- Carries a laser diode while it is centred on a fibre, then keeps it there for life.
- Datum, mm: rear face of the diode's header, z forwards.
- Diode: steel header 5.6 across and 1.2 thick; can 3.6 across to z 3.8.
- In front: a stainless flange, 7 across, bore 4.4, with its face at z 3.4. The holder slides on that face during alignment and must then stay put.
- Room: 7.6 across, with no contact with the case.
- Alignment must hold to microns from 0 to 40 °C and through 1 m drops.
- One per product, 30,000 a year.

Glue can creep by microns, so I join both neighbours with laser spot welds. The holder is therefore stainless 304, turned from round bar. It is a plain ring, 7 mm across and 3.4 mm long. That matches the flange, so a spot on the rim catches both pieces, and it leaves 0.3 mm all round to the case.

The rear has a reamed seat of 5.62 mm, 1.2 mm deep: the header drops in with 0.02 mm of play and lies flush. A 4 mm bore clears the can by 0.2 mm and leaves a shoulder 0.8 mm wide for the header to sit square on. The front face is turned square to the bore, because it is the sliding face for centring.

The model, in CadQuery:

```python
"""Diode holder."""

import cadquery as cq

PORT_X = 109.3
PORT_L = 16
LIP = 0.6
SPLIT_L = 11.4
SPLIT_FLOAT = 0.2
SPLIT_SEAT = PORT_L - LIP - SPLIT_FLOAT - SPLIT_L
STUB_L = 10.5
STUB_X = PORT_X + SPLIT_SEAT + SPLIT_L / 2 - STUB_L
MODULE_D = 7
SLEEVE_X = PORT_X - 5.5
HOLDER_BORE = 4
HEADER_L = 1.2
SEAT_D = 5.62
FOCUS = 6.7
HOLDER_X = STUB_X - FOCUS - HEADER_L
HOLDER_L = SLEEVE_X - HOLDER_X

holder = (
    cq.Workplane("XY")
    .circle(MODULE_D / 2)
    .extrude(HOLDER_L)
    .faces("<Z")
    .workplane()
    .cboreHole(HOLDER_BORE, SEAT_D, HEADER_L)
)

result = holder
```
